The end of a carbon tube, 38 mm outside and 35 mm bore, is bonded over the spigot of an aluminium wrist fork, and this part reinforces the joint from outside. Datum is the fork's shoulder, 44 mm in diameter. The tube stops 4 mm short of it, and the spigot reaches 38 mm into the arm. Where spigot meets shoulder, a 4 mm radius spreads to 42.8 mm diameter. A 7.8 mm cross pin, 43 mm long, passes through everything 21 mm from the datum. Each tightening bends the joint with about 202 Nm, in an indoor hall. One arm needs one, so 150 a year.

Under bending, the spigot pries at a tube wall only 1.5 mm thick. A metal band bonded round the tube supports that wall, so the sleeve is 39 mm long and covers the spigot to 1 mm past its end.

I turn it from 6061-T6, drill it and anodise it. The bore is 38.2 mm for a 0.2 mm glue gap on the diameter. With 44 mm outside, the wall is 2.9 mm, the surface runs flush into the shoulder, and the 43 mm pin stays below it.

The front face must rest on the shoulder to set the sleeve's place, but the fork's radius is in the way. A 45° chamfer opening to 42.8 mm clears it and leaves a narrow 0.6 mm rim to seat. An 8 mm cross hole takes the pin with glue. At the other end the outside widens to a 46 mm lip, and a small chamfer leads the sleeve onto the tube.

CAD program (FreeCAD, mm):

```python
"""Wrist sleeve."""

import FreeCAD as App
import Part
from FreeCAD import Vector

LEAD = 0.5  # lead-in chamfer
BOND = 0.2  # glue gap, on the diameter
OUTER_D = 38
MIDDLE_D = 32
INNER_D = 25
TUBE_GAP = 1.5  # all round, between a tube and the next
END_STEP = 1
MOUTH_COLLARS = {  # by the tube that slides in it: outside, the end that it is bonded on, lap, groove as deep as DIN 472
    INNER_D: (MIDDLE_D, MIDDLE_D - 2 * END_STEP, 30, 0.7),
    MIDDLE_D: (41, OUTER_D, 13, 1),
}
SEAT_STEP = 0.5
SLEEVE_X, SLEEVE_D, SHOULDER_X = 599, 44, 638
FLARE_D = 46
FLARE_L = 2.5
SPIGOT_ROOT = 4  # radius where every tightening bends the spigot; the tube ends short of it, and the sleeve's mouth clears it
CROSS_PIN_X = 617
CROSS_PIN_D = 8


def half_section(points):
    corners = [Vector(x, 0, z) for x, z in points]
    return Part.Face(Part.makePolygon(corners + corners[:1]))


def mouth_sizes(d):
    """Bore of the tube that slides on one of diameter d, and bore and grooves of that tube's collar."""
    inside = d + 2 * TUBE_GAP
    return inside, inside + 2 * SEAT_STEP, inside + 2 * (SEAT_STEP + MOUTH_COLLARS[d][3])


SPIGOT_D = mouth_sizes(MIDDLE_D)[0] - BOND
SLEEVE_L, SLEEVE_MOUTH = SHOULDER_X - SLEEVE_X, SPIGOT_D + 2 * SPIGOT_ROOT
SLEEVE_PROFILE = [(SLEEVE_D / 2, 0), (SLEEVE_D / 2, SLEEVE_L - FLARE_L - LEAD), (FLARE_D / 2, SLEEVE_L - LEAD), (FLARE_D / 2, SLEEVE_L)]

bore_r = (OUTER_D + BOND) / 2
bore_profile = [
    (bore_r + LEAD, SLEEVE_L),
    (bore_r, SLEEVE_L - LEAD),
    (bore_r, SLEEVE_MOUTH / 2 - bore_r),
    (SLEEVE_MOUTH / 2, 0),
]

sleeve = half_section(SLEEVE_PROFILE + bore_profile).revolve(Vector(0, 0, 0), Vector(0, 0, 1), 360)
cross_pin_hole = Part.makeCylinder(
    CROSS_PIN_D / 2, FLARE_D, Vector(0, -FLARE_D / 2, SHOULDER_X - CROSS_PIN_X), Vector(0, 1, 0)
)

result = sleeve.cut(cross_pin_hole)
Part.show(result)
```
